- Pressure tube of an air cylinder: a piston with lip seals slides in its 40 H9 bore.
- Datum: one end face at 0, the other at 109 mm. A cap is clamped on each.
- Each cap's 39.9 mm spigot enters the bore by 6 mm, with an O-ring centred 3.3 mm inside the end.
- Four M6 screws per cap, on a 38 mm square, reach 16 mm into each end and are tightened to 7 N m.
- The piston goes in from an end; its free seal lips measure 40.8 mm.
- Magnetic switches must drop in anywhere along three sides. Their T-slot: mouth 5.2, lips 1.2, room 6.5 wide, floor 4.8 deep.
- Room: 60 mm square.
- 12 bar, with short peaks of 25 bar; the caps pull with up to 5 kN. Damp air.
- 20,000 a year.

Long slots on three sides and screw holes at both ends suit one constant section, so I extrude it in 6063-T6 and anodise it. Aluminium also lets the magnet's field reach the switches. The die forms six slots, two per side, and four 5 mm channels at M6 core size, which are tapped 18 mm deep at each end. Extrusion alone can't hold the bore to H9, a band of only 0.062 mm, so the die leaves it 0.5 mm small. It is then bored and honed, to measure 40 H9 once anodised.

The section is 53 mm wide. The side slots lean by 15°. The thinnest wall under pressure, below the slot floors, is 2.5 mm: at 25 bar that is 2.5 × 40/(2 × 2.5) = 20 MPa. The fourth side needs no slots, so it is left as a round wall of 46 mm diameter between two lobes, which saves metal.

At both ends the bore opens at 25° to 41.9 mm over 2 mm, wider than the free seal lips, so they aren't cut on the way in. The O-rings seal beyond this cone.

The part in CadQuery (millimetres):

```python
"""Barrel."""

from math import radians, tan
import cadquery as cq

BORE = 40
STROKE = 70
LENGTH = 105 + STROKE  # between the mounting faces
SCREW_SQUARE = 38
SCREW_D, SCREW_PITCH = 6, 1
SCREW_CORE = SCREW_D - SCREW_PITCH
CAP_L = 33
CORNER_R = 7.5
BARREL_L = LENGTH - 2 * CAP_L
BARREL_W, BARREL_D, BARREL_LOBE, PROFILE_R = 53, 46, 12, 0.3
SLOT_MOUTH, SLOT_LIP, SLOT_W, SLOT_DEPTH = 5.2, 1.2, 6.5, 4.8  # the trade's T-slot for cylinder switches
RAIL_HALF = 6.7  # between two slots
RIB_TOP, RIB_FOOT = 14.2, 16  # ribs outside the top slots
SIDE_TILT, SIDE_HALF = 15, 16.5  # the side slots lean outward, and their outer lips with them
BORE_LEAD_L = 2
LEAD_ANGLE = 25
BARREL_THREAD = 18
CORNERS = [(x * SCREW_SQUARE / 2, y * SCREW_SQUARE / 2) for x, y in ((1, 1), (-1, 1), (-1, -1), (1, -1))]


def taper(length, angle):
    """What a diameter changes over this length of cone."""
    return 2 * length * tan(radians(angle))


BARREL_MOUTH = [(BORE + taper(BORE_LEAD_L, LEAD_ANGLE), 0), (BORE, BORE_LEAD_L)]


def to_axis(*contour):
    """Half section of all that lies between a contour and the axis."""
    points = [(0, contour[0][1]), *[(d / 2, z) for d, z in contour], (0, contour[-1][1])]
    return cq.Workplane("XZ").polyline(points).close()


def lobed(width, lobe, d, length):
    """A round wall with four diagonal screw lobes."""
    lobes = cq.Workplane("XY").transformed(rotate=(0, 0, 45)).rect(2 * width, lobe).extrude(length)
    lobes = lobes.union(lobes.rotate((0, 0, 0), (0, 0, 1), 90))
    square = cq.Workplane("XY").rect(width, width).extrude(length).edges("|Z").fillet(CORNER_R)
    return lobes.intersect(square).union(cq.Workplane("XY").circle(d / 2).extrude(length))


def slot_pair(tilt):
    """Two T-slots whose mouths begin at the edges of the rail."""
    undercut = (SLOT_W - SLOT_MOUTH) / 2
    slot = (
        cq.Workplane("XY", origin=(RAIL_HALF, BARREL_W / 2, 0))
        .transformed(rotate=(0, 0, -tilt))
        .polyline([
            (0, SLOT_DEPTH / 2),
            (0, -SLOT_LIP),
            (-undercut, -SLOT_LIP),
            (-undercut, -SLOT_DEPTH),
            (SLOT_MOUTH + undercut, -SLOT_DEPTH),
            (SLOT_MOUTH + undercut, -SLOT_LIP),
            (SLOT_MOUTH, -SLOT_LIP),
            (SLOT_MOUTH, SLOT_DEPTH / 2),
        ])
        .close()
        .extrude(BARREL_L)
    )
    return slot.union(slot.mirror("YZ"))


def is_corner(edge):
    """Whether the outline changes direction here, and does not run smoothly into a lobe's rounding."""
    center = edge.Center()
    return abs(min(abs(center.x), abs(center.y)) - (BARREL_W / 2 - CORNER_R)) > 0.001


def barrel_body():
    top = BARREL_W / 2
    side = top - taper(SIDE_HALF - RAIL_HALF, SIDE_TILT) / 2
    flanks = (
        cq.Workplane("XY")
        .polyline([
            (top, -RAIL_HALF),
            (top, RAIL_HALF),
            (side, SIDE_HALF),
            (-side, SIDE_HALF),
            (-top, RAIL_HALF),
            (-top, -RAIL_HALF),
            (-side, -SIDE_HALF),
            (side, -SIDE_HALF),
        ])
        .close()
        .extrude(BARREL_L)
    )
    ribs = (
        cq.Workplane("XY")
        .polyline([(RIB_FOOT, RIB_FOOT), (RIB_TOP, top), (-RIB_TOP, top), (-RIB_FOOT, RIB_FOOT)])
        .close()
        .extrude(BARREL_L)
    )
    body = lobed(BARREL_W, BARREL_LOBE, BARREL_D, BARREL_L).union(flanks).union(ribs)
    for angle, tilt in ((-90, SIDE_TILT), (0, 0), (90, SIDE_TILT)):
        body = body.cut(slot_pair(tilt).rotate((0, 0, 0), (0, 0, 1), angle))
    return body.edges("|Z").filter(is_corner).fillet(PROFILE_R)


bore = to_axis(*BARREL_MOUTH, *[(d, BARREL_L - z) for d, z in BARREL_MOUTH[::-1]]).revolve(360, (0, 0, 0), (0, 1, 0))

barrel = (
    barrel_body()
    .cut(bore)
    .faces(">Z").workplane(origin=(0, 0, 0))
    .pushPoints(CORNERS).hole(SCREW_CORE)
    .faces(">Z").workplane(origin=(0, 0, 0))
    .pushPoints(CORNERS).hole(SCREW_D, BARREL_THREAD)
    .faces("<Z").workplane(origin=(0, 0, 0))
    .pushPoints(CORNERS).hole(SCREW_D, BARREL_THREAD)
)

result = barrel
```
